Job: link a drawing toy's elbow to its pen, 118 mm away, and hold the top of the pen's tube. Heights are from the underside of this part's bar.

- Elbow: a 5.9 mm post rises to 1.58 mm. It stands in a recess of the arm below, 11.6 mm across, whose floor is at -3.05 mm. A screw head, 8 mm across and 2 mm high, sits on the post and retains this part. A plug of 11 mm hides the screw.
- Pen tube: its spigot, 12.8 mm across, enters from below to 1.95 mm and is cemented.
- Marker: 10 mm barrel, held by an O-ring of 9.5 x 1.5 mm directly above the spigot.
- Pen cap: 18.6 mm across, with two feet 44 degrees wide between radii 7.7 and 9.15 mm, and over each foot a gap that narrows from 1.6 to 1.15 mm as a wedge. It should lock by a short turn to the right.
- The part hangs out over the paper, so low weight counts.
- 100,000 a year.

Weight out here makes the pen sag, so the bar is a 10.2 x 5 mm ABS moulding with two grooves, 3 mm deep, from below.

At the elbow the eye is only 1.5 mm thick, which leaves a recess for screw head and plug. A bush reaches 2.6 mm down into the arm's recess. Together, less the lead-in, they give the post about 3.8 mm of bearing length instead of 1.5, and the forearm tilts less.

The pen end is a ring 21 mm across. Its bore takes the spigot and leaves 1.75 mm above it for the O-ring, under a lip. Once the tube is cemented in, the O-ring cannot come out.

Two slots of 48 degrees in the top admit the cap's feet. Below a 1.3 mm lip they run on by 26 degrees, and there the feet lock. These undercuts are open from below, so a plain two-part injection mould forms them without slides.

The part in CadQuery (millimetres):

```python
"""Left forearm. The origin is on the elbow's axis at the bar's mid-height, 2.5 above its underside. Its ring holds the top of the pen's tube, with room for the O-ring and two bayonet slots, in which the cap locks to the right."""

import math
import cadquery as cq

draft = 0.5
lead_in = 0.4
seam_z = 52.5  # height over the table of the middle of the arm below
arm_z = seam_z
arm_w, arm_t, arm_r, arm_gap = 10.2, 5, 1.5, 0.05
forearm_l = 118
groove_w, groove_pitch, groove_depth = 2.3, 3.8, 3
elbow_d, plug_d = 16, 11
pivot_d = 6
eye_t = 1.5
bush_d = 8.4
bush_l = 2.6
hub_d = 21
hub_top = 60.6
hub_recess = 1
spigot_d = 12.8
spigot_top = 57
tube_bore = 10.25
grip_room = 1.7
bayonet_in, bayonet_out, bayonet_arc, bayonet_turn, bayonet_at, bayonet_t = 7.4, 9.4, 48, 26, 45, 1.3
slope = math.tan(math.radians(draft))
forearm_offset = arm_t + arm_gap
LEFT = 1


def cone(d, root, tip, lean=slope):
    """d across at the height tip, and growing toward the height root."""
    h = abs(tip - root)
    return cq.Solid.makeCone(d / 2 + h * lean, d / 2, h, cq.Vector(0, 0, root), cq.Vector(0, 0, tip - root))


def turned(points, arc=360, start=0):
    """The outline (radius, height), revolved about z."""
    return (
        cq.Workplane("XZ")
        .polyline(points)
        .close()
        .revolve(arc, (0, 0, 0), (0, 1, 0))
        .rotate((0, 0, 0), (0, 0, 1), start)
    )


def grooves(start, end, width, depth):
    """Coring along x, from the underside."""
    spread = 2 * depth * slope
    return (
        cq.Workplane("XY", origin=((start + end) / 2, 0, -arm_t / 2))
        .rarray(1, groove_pitch, 1, 2)
        .rect(end - start + spread, width + spread)
        .extrude(depth, taper=draft)
    )


def forearm_bar(side):
    """The bar and the elbow's eye, whose bush reaches into the recess of the arm below; the plug's recess is on the other side."""
    bar = (
        cq.Workplane("XY")
        .box(forearm_l - hub_d / 2 + 2, arm_w, arm_t, centered=(False, True, True))
        .edges("|X")
        .fillet(arm_r)
        .cut(grooves(elbow_d / 2 + 0.5, forearm_l - hub_d / 2 - 0.5, groove_w, groove_depth))
    )
    eye = (
        cq.Workplane("XY", origin=(0, 0, -arm_t / 2))
        .circle(elbow_d / 2)
        .extrude(arm_t)
        .edges("%CIRCLE")
        .fillet(1.1)
    )
    floor, mouth = side * (eye_t - arm_t / 2), -side * (arm_t / 2 + bush_l)
    return (
        bar.union(eye)
        .cut(cone(plug_d, side * arm_t / 2, floor))
        .union(cone(bush_d, -side * arm_t / 2, mouth))
        .cut(cone(pivot_d, mouth, floor))
        .cut(cone(pivot_d - 0.2, mouth, mouth + side * lead_in, lean=1))
    )


low, top = -arm_t / 2, hub_top - arm_z - forearm_offset
floor, seat = top - hub_recess, spigot_top - arm_z - forearm_offset + 0.05


def bayonet_slot(turn):
    """Open over bayonet_arc up to the recess, and under a ledge bayonet_t thick over bayonet_turn."""
    slot_end = turn + bayonet_at + bayonet_arc / 2
    wide = (floor - low) * slope
    slot = turned(
        [(bayonet_in - wide, low), (bayonet_out + wide, low), (bayonet_out, floor), (bayonet_in, floor)],
        bayonet_arc + bayonet_turn,
        slot_end - bayonet_arc - bayonet_turn,
    )
    ledge = turned(
        [
            (bayonet_in - 1, floor - bayonet_t),
            (bayonet_out + 1, floor - bayonet_t),
            (bayonet_out + 1, floor + 1),
            (bayonet_in - 1, floor + 1),
        ],
        bayonet_turn + 5,
        slot_end - bayonet_arc - bayonet_turn - 5,
    )
    return slot.cut(ledge)


ring = turned(
    [
        (hub_d / 2 - 0.03, low),
        (hub_d / 2, 0),
        (hub_d / 2 - 0.03, top - 0.2),
        (hub_d / 2 - 0.2, top),
        (tube_bore / 2 + 0.1, top),
        (tube_bore / 2 + 0.1, seat + grip_room),
        (spigot_d / 2 + 0.01, seat + grip_room),
        (spigot_d / 2 + 0.01 + (seat + grip_room - low) * slope, low),
    ],
    start=180,
)
recess = cq.Workplane(obj=cone(2 * bayonet_out + 0.1, top, floor))

arm = (
    forearm_bar(LEFT)
    .union(ring.translate((forearm_l, 0, 0)))
    .cut(recess.translate((forearm_l, 0, 0)))
)
for turn in (0, 180):
    arm = arm.cut(bayonet_slot(turn).translate((forearm_l, 0, 0)))

result = arm
```
